Two identical halves, of which this is one, close the magnetic path round the coil of a 40 kHz transformer between a 48 V battery and a solar inverter's bus. The battery side puts a square wave of up to 60 V on 3 turns, and uneven switching may add 17 A of direct current, which must not saturate the core. The halves enter from both ends of a tube with a bore of 20.8 × 30.8 mm, 55.4 mm long; the winding on it is 54 mm long and reaches 28.5 mm from the bore's axis on the two sides where the core passes. All of it is potted in a housing that is 83 mm square at the core's level, and 80,000 halves are needed a year.

At 40 kHz the core has to be ferrite, pressed and fired. An E shape puts the return path on both sides of the coil, and two equal halves need one press tool.

The middle leg is 20 × 30, which leaves 0.4 of play in the tube. Its 600 mm² give 60 / (4 × 40,000 × 3 × 0.0006) = 0.21 T. The outer legs and the back are 10 thick, so each carries half the flux at the same density.

Each window, 20 wide and 28 deep, clears the winding by 1.5 mm and the tube's ends by 0.3.

The middle leg is 0.3 short, so a pair has a 0.6 mm gap. The 17 A then add at most 4π × 10⁻⁷ × 3 × 17 / 0.0006 = 0.11 T. Ungapped, the ferrite counts as some 0.1 mm of air and would saturate. The outer legs still meet and set the gap.

The model, in build123d:

```python
"""Transformer core."""

from build123d import *

def grid(xs, ys):
    return [(x, y) for y in ys for x in xs]


def row(middle, pitch, count):
    return [middle + pitch * (k - (count - 1) / 2) for k in range(count)]


E_WIDTH, E_HALF, E_STACK, E_LEG, E_WINDOW = 80, 38, 30, 20, (20, 28)  # E 80/38/30
CORE_GAP = 0.6  # in a transformer's centre leg: 17 A of DC in the primary adds only 0.09 T


def make_e_core():
    """One half; its three pole faces lie on y = 0."""
    with BuildPart() as core:
        with BuildSketch():
            Rectangle(E_WIDTH, E_HALF, align=(Align.CENTER, Align.MIN))
            with Locations(*grid(row(0, E_LEG + E_WINDOW[0], 2), [0])):
                Rectangle(*E_WINDOW, align=(Align.CENTER, Align.MIN), mode=Mode.SUBTRACT)
        extrude(amount=E_STACK / 2, both=True)
    return core.part


with BuildPart() as core:
    add(make_e_core())
    Box(E_LEG + E_WINDOW[0], CORE_GAP, E_STACK, mode=Mode.SUBTRACT)

result = core.part
```
